This plate closes the back of a robot arm's base and holds everything that plugs in there. Positions are (across from the middle, height above the floor), in mm.

The base's rim is 112 wide and runs from 17 to 162 high at its corners, and 1.2 further each way at the middle; above 141 its sides lean in to ±45. A gasket lies on it, and M3 screws with a 4 mm shoulder enter it at (±49, 24), (±50, 101) and (±40, 156). Outside sits a 104 x 55 adapter, centred at height 64.5, held by four M3 on 95 x 47. The main connector's insert passes back through a 65 x 35 opening in it, and four M4 screw ends on 83 x 32 stand 1 mm out of its back. Two M10 air unions go at (±22, 137). Inside, a circuit board hangs on four M3 standoffs on 76 x 36, centred at height 106.

Plugs are pushed and pulled by hand. Coolant mist reaches the outside. Quantity: 300 a year.

Everything here is a hole in a flat face, so the part is one laser-cut sheet with no bends: 3 mm aluminium 5052-H32, tumbled to take off the edges, then painted against the mist.

The outline repeats the rim, so the gasket is covered all round. The six rim holes are 4.4 mm, to pass the screws' 4 mm shoulders; the shoulders then seat on the base and set how far the gasket is squeezed.

Two patterns are finished after cutting. The adapter's four holes are tapped M3 through the full 3 mm, so no loose nuts are needed behind the plate. The standoffs' four are reamed to 4.2 mm for self-clinching ones, which end flush outside; the lower two lie under the adapter. Four 4.5 mm holes let the connector's screw ends stand free, so that the adapter lies flat. The unions get 10.4 mm holes.

The model, in build123d:

```python
"""Connector plate. It lies flat: x is across, y the height above the floor, and z = 0 the face on the gasket."""

import math
from collections import namedtuple
from build123d import *

DRAFT = 1.2  # degrees; draft of the cast base, by which its rim's top and bottom slope
SLOPE = math.tan(math.radians(DRAFT))
STEP_HOLE = 4.4
PITCH = {2.5: 0.45, 3: 0.5, 4: 0.7, 5: 0.8, 8: 1.25, 10: 1.5, 12: 1.75}
CLEAR = {2.5: 2.9, 3: 3.4, 4: 4.5, 5: 5.5}
POINT, MARK_POINT = math.tan(math.radians(20)), math.tan(math.radians(31))  # of a 140 and of a 118 degree drill, per mm of radius
BOX_Y = 56
BOX_LOW = 17
BOX_HIGH = 162
BOX_BEVEL_Y, BOX_BEVEL_Z = 45, 141
PANEL_T = 3
CONNECTOR_Z = 64.5
CONNECTOR_PAD_SCREWS = (95, 47)
CONNECTOR_SCREWS = (83, 32)
CONNECTOR_CUT = (65, 35)
AIR_SPOTS = [(-22, 137), (22, 137)]
BOARD_Z = 106
BOARD_HOLES = (76, 36)


def grid(width, height, at=(0, 0)):
    return [(at[0] + i * width / 2, at[1] + j * height / 2) for i, j in ((-1, -1), (1, -1), (1, 1), (-1, 1))]


def corners(points):
    """The circles (x, y, r) that round an anticlockwise polygon of (x, y, r); hollow corners get a negative r."""
    circles = []
    for a, (x, y, r), b in zip(points[-1:] + points[:-1], points, points[1:] + points[:1]):
        u, v = Vector(a[0] - x, a[1] - y).normalized(), Vector(b[0] - x, b[1] - y).normalized()
        centre = Vector(x, y) + (u + v) * (r / u.cross(v).length)
        circles.append((centre.X, centre.Y, math.copysign(r, v.cross(u).Z)))
    return circles


def centred(size, r=3, at=(0, 0)):
    return corners([(x, y, r) for x, y in grid(*size, at)])


def tangents(circles, inset=0):
    """The straight runs of a band that is laid anticlockwise round the circles."""
    rounds = [(Vector(x, y), r - inset) for x, y, r in circles]
    runs = []
    for (a, ra), (b, rb) in zip(rounds, rounds[1:] + rounds[:1]):
        turn = math.atan2((b - a).Y, (b - a).X) - math.acos((ra - rb) / (b - a).length)
        out = Vector(math.cos(turn), math.sin(turn))
        runs.append((a + out * ra, b + out * rb))
    return runs


def outline(shape, inset=0):
    """The face inside that band; a shape may also be a function of the inset."""
    if callable(shape):
        return shape(inset)
    runs, edges = tangents(shape, inset), []
    for (p, q), (s, _) in zip(runs, runs[1:] + runs[:1]):
        edges += [Edge.make_line(p, q), Edge.make_tangent_arc(q, q - p, s)]
    return Face(Wire(edges))


def broken(profile):
    """A turned profile of (r, z) or (r, z, chamfer), with its chamfers drawn."""
    points = []
    for a, p, b in zip(profile[-1:] + profile[:-1], profile, profile[1:] + profile[:1]):
        here = Vector(*p[:2])
        cut = [here + (Vector(*n[:2]) - here).normalized() * p[2] for n in (a, b)] if len(p) > 2 and p[2] else [here]
        points += [(v.X, v.Y) for v in cut]
    return points


def turned(profile, on=Plane.XY):
    with BuildPart() as body:
        with BuildSketch(Plane(on.origin, x_dir=on.x_dir, z_dir=-on.y_dir)):
            Polygon(*broken(profile), align=None)
        revolve(axis=Axis(on.origin, on.z_dir))
    return body.part


Holes = namedtuple("Holes", "name face spots d depth kind head pitch", defaults=("drill", None, None))


def lead_of(holes):
    return holes.pitch or PITCH[holes.d]


def drilled(holes):
    """Diameter and depth of the drill that opens these holes."""
    if holes.kind == "tap":
        return round(holes.d - lead_of(holes), 2) if holes.d != 8 else 6.8, holes.depth + 2 * lead_of(holes)
    return (holes.d - 0.2, holes.depth + 1) if holes.kind == "ream" else (holes.d, holes.depth)


def hole_shape(holes):
    (core, deep), r = drilled(holes), holes.d / 2
    mouth = [(0, 0), (r, 0)]
    if holes.head:
        head, sunk = holes.head[0] / 2, holes.head[1]
        mouth = [(0, 3), (head, 3), (head, -sunk), (r, -sunk if sunk else r - head)]
    foot = [(r, -holes.depth), (core / 2, -holes.depth)] if deep > holes.depth else []
    return turned([*mouth, *foot, (core / 2, -deep), (0, -deep - (MARK_POINT if holes.kind == "mark" else POINT) * core / 2)])


def hole_tools(*patterns):
    return [holes.face.location * Pos(*spot) * tool for holes in patterns for tool in [hole_shape(holes)] for spot in holes.spots]


def box_shape(inset=0):
    """Outline of the base's rim, as x and y; its top and bottom bulge toward the middle."""
    crown = SLOPE * BOX_Y
    right = [(BOX_Y - inset, BOX_LOW + inset, 5), (BOX_Y - inset, BOX_BEVEL_Z - inset / 4, 5), (BOX_BEVEL_Y - 0.6 * inset, BOX_HIGH - inset, 5)]
    return corners([(0, BOX_LOW + inset - crown, 50), *right, (0, BOX_HIGH - inset + crown, 50), *[(-y, z, r) for y, z, r in right[::-1]]])


PANEL_SCREWS = [(way * y, z) for way in (-1, 1) for y, z in ((49, 24), (50, 101), (40, 156))]
Flat = namedtuple("Flat", "thickness shape cutouts holes drilled", defaults=((), (), ()))


def clear(spots, m):
    return [(x, y, CLEAR[m]) for x, y in spots]


CONNECTOR_PAD_HOLES = Holes("connector pad", Plane.XY.offset(PANEL_T), grid(*CONNECTOR_PAD_SCREWS, (0, CONNECTOR_Z)), 3, PANEL_T + 1.1, "tap")
STANDOFF_HOLES = Holes("standoffs", Plane.XY.offset(PANEL_T), grid(*BOARD_HOLES, (0, BOARD_Z)), 4.2, PANEL_T + 1, "ream")
CONNECTOR_PLATE = Flat(PANEL_T, box_shape(), [centred(CONNECTOR_CUT, 3, (0, CONNECTOR_Z))],
                       [*((*spot, STEP_HOLE) for spot in PANEL_SCREWS), *((*spot, 10.4) for spot in AIR_SPOTS), *clear(grid(*CONNECTOR_SCREWS, (0, CONNECTOR_Z)), 4)], [CONNECTOR_PAD_HOLES, STANDOFF_HOLES])
flat = CONNECTOR_PLATE

with BuildPart() as piece:
    with BuildSketch():
        add(outline(flat.shape))
        for cutout in flat.cutouts:
            add(outline(cutout), mode=Mode.SUBTRACT)
        for x, y, d in flat.holes:
            with Locations((x, y)):
                Circle(d / 2, mode=Mode.SUBTRACT)
    extrude(amount=flat.thickness)
    if flat.drilled:
        add(hole_tools(*flat.drilled), mode=Mode.SUBTRACT)

result = piece.part
```
